- Closes the underside of a floor robot's front bumper, guides it on the body and stops it lifting off.
- Datum: body axis, nose toward −x, z from the floor. 100,000 a year.
- Bumper: underside at z 15.8, outer radius 145, screw bosses at radius 140.8, 17°, 48° and 84.5° each side of the nose.
- Body: a step with its ceiling at z 17, outside radius 128. At the bumper's ends the ceiling slopes up at 15° from y ±132.1 outward. Slots with ceilings at z 22.5 lie at the nose, y ±28.4 to ±33, back to x −127.6, and at the ends, x −4.8 to 3.1, outward from y ±130.9.
- Motion: 4 mm back, and 2.5 mm sideways at the ends. Springs push forward with about 1.5 N.
- Keep clear: floor sensors of 26 × 8 mm, long side along the rim, in housings of 29.2 × 11.2 mm that hang down to z 14, at x −129.6, y 0 and x −30, y ±125; a circle of 44 mm diameter over each brush, at x −71, y ±91.
- Stay at least 12 mm above the floor.

Side blows must register, so the strip guides the bumper only at its nose.

- Two lugs run in the nose slots with 0.3 mm of play on their outer sides, and have 4.4 mm of room to move back.
- A 3.6 mm post at each end rests against the front of its slot, which sets the forward position. It has 2.7 mm of room inward, enough for the 2.5 mm swing.
- Low pads at the ends and tabs near the nose reach under the body. They stand at z 16.4, so the bumper can rise only 0.6 mm at the nose, and 0.9 mm at the ends, where the ceiling slopes up.
- The ring is 2.3 mm thick and 9.5 mm wide, cut back round sensors and brushes.
- The screws enter from below, in recesses 1 mm deep. The cuts for the side sensors have their corners rounded at 6 mm, which leaves 0.9 mm of plastic round the recesses of the two end screws. With corners of 3 mm the recess would break 0.4 mm into the cut, and only 0.7 mm would be left beside the screw hole.

Moulded in ABS, it is nearly flat: everything that stands up is on the top face, so a plain two-part tool makes it.

The model, in FreeCAD:

```python
"""Bumper strip."""

import math
import FreeCAD as App
import Part
from FreeCAD import Vector

WALL = 2
DRAFT = 0.6
SIDES = (-1, 1)  # left, right
BODY_R = 145
DROP_SITES = [(Vector(-129.6, 0, 0), 90), *[(Vector(-30, s * 125, 0), s * 13.5) for s in SIDES]]
DROP_L = 26
SMALL = (2.2, 1.75, 2.5, 5)
STRIP_Z, BUMPER_Z, STRIP_R = 13.5, 15.8, 135.5
BUMPER_END_X = 3.5
COLUMN_R = 140.8
GUIDE = (-136.5, -132, 29.2, 32.7)
GUIDE_TOP = 21
END_POST = (-3, 135.4)
END_POST_D = 3.6
HOLD_DOWN_Z = 16.4
COLUMN_ANGLES = [180 + s * a for a in (17, 48, 84.5) for s in SIDES]
BRUSH_X = -71
BRUSH_Y = 91

UP = Vector(0, 0, 1)


def polar(r, degrees):
    return (r * math.cos(math.radians(degrees)), r * math.sin(math.radians(degrees)))


def box(x0, x1, y0, y1, z0, z1):
    return Part.makeBox(x1 - x0, y1 - y0, z1 - z0, Vector(x0, y0, z0))


def rounded(x0, x1, y0, y1, r, z):
    """A rectangular wire with round corners, at height z."""
    arcs = [
        Part.makeCircle(r, Vector(x1 - r, y0 + r, z), UP, 270, 360),
        Part.makeCircle(r, Vector(x1 - r, y1 - r, z), UP, 0, 90),
        Part.makeCircle(r, Vector(x0 + r, y1 - r, z), UP, 90, 180),
        Part.makeCircle(r, Vector(x0 + r, y0 + r, z), UP, 180, 270),
    ]
    edges = []
    for arc, following in zip(arcs, arcs[1:] + arcs[:1]):
        edges += [arc, Part.makeLine(arc.Vertexes[-1].Point, following.Vertexes[0].Point)]
    return Part.Wire(edges)


def prism(wire, height):
    return Part.Face(wire).extrude(Vector(0, 0, height))


def shape(points, z0, z1):
    corners = [Vector(px, py, z0) for px, py in points]
    return prism(Part.makePolygon(corners + corners[:1]), z1 - z0)


def both(solid):
    """A solid of the right side, and its mirror image on the left."""
    return [solid, solid.mirror(Vector(0, 0, 0), Vector(0, 1, 0))]


def holes(d, centres, z0, z1):
    return [Part.makeCylinder(d / 2, z1 - z0, Vector(cx, cy, z0)) for cx, cy in centres]


COLUMNS = [polar(COLUMN_R, a) for a in COLUMN_ANGLES]
STRIP_H = BUMPER_Z - STRIP_Z

x, y = END_POST
lobe = shape([(x - 13, y + 2), (x - 12, y - 2.6), (x + 1.9, y - 2.6), (BUMPER_END_X, BODY_R - WALL - 0.5), (x, BODY_R - WALL)], STRIP_Z, BUMPER_Z)
slant = shape([(x + 1.9, y - 2.6), (BUMPER_END_X + 1, y - 2.6), (BUMPER_END_X + 1, BODY_R - WALL - 0.5), (BUMPER_END_X, BODY_R - WALL - 0.5)], STRIP_Z, BUMPER_Z)

base = Vector(0, 0, STRIP_Z)
strip = Part.makeCylinder(BODY_R, STRIP_H, base).cut(Part.makeCylinder(STRIP_R, STRIP_H, base))
strip = strip.common(box(-150, BUMPER_END_X, -150, 150, STRIP_Z, BUMPER_Z))
strip = strip.fuse(both(lobe)).removeSplitter().cut(both(slant))

# the round corners clear the end screws' recesses
length, width = DROP_L + 12, 21
drop = prism(rounded(-length / 2, length / 2, -width / 2, width / 2, 6, STRIP_Z), STRIP_H)
pockets = [drop.transformed(App.Placement(site, App.Rotation(UP, angle)).toMatrix()) for site, angle in DROP_SITES[1:]]
pockets.append(prism(rounded(-140, -120, -17.5, 17.5, 3, STRIP_Z), STRIP_H))
pockets += holes(44, [(BRUSH_X, s * BRUSH_Y) for s in SIDES], STRIP_Z, BUMPER_Z)
strip = strip.cut(pockets)

# the posts' and guides' walls lean in by the draft
lean = (GUIDE_TOP - BUMPER_Z) * math.tan(math.radians(DRAFT))
post = Part.makeCone(END_POST_D / 2, END_POST_D / 2 - lean, GUIDE_TOP - BUMPER_Z, Vector(x, y, BUMPER_Z))
gx0, gx1, gy0, gy1 = GUIDE
guide = Part.makeLoft([
    rounded(gx0, gx1, gy0, gy1, 0.6, BUMPER_Z),
    rounded(gx0 + lean, gx1 - lean, gy0 + lean, gy1 - lean, 0.6 - lean, GUIDE_TOP),
], True, True)

# pads at the ends and tabs at the nose reach under the chassis, and keep the bumper down
end_pad = box(x - 7, x - 3, y - 2.2, y + 0.6, STRIP_Z, HOLD_DOWN_Z)
tab = box(132, STRIP_R + 1, -4, 4, STRIP_Z, HOLD_DOWN_Z)
tabs = [tab.rotated(Vector(0, 0, 0), UP, s * 152) for s in SIDES]

strip = strip.fuse(both(post) + both(guide) + both(end_pad) + tabs).removeSplitter()
strip = strip.cut(holes(4.6, COLUMNS, STRIP_Z, STRIP_Z + 1))
strip = strip.cut(holes(SMALL[2], COLUMNS, STRIP_Z, BUMPER_Z))

result = strip.removeSplitter()
Part.show(result)
```
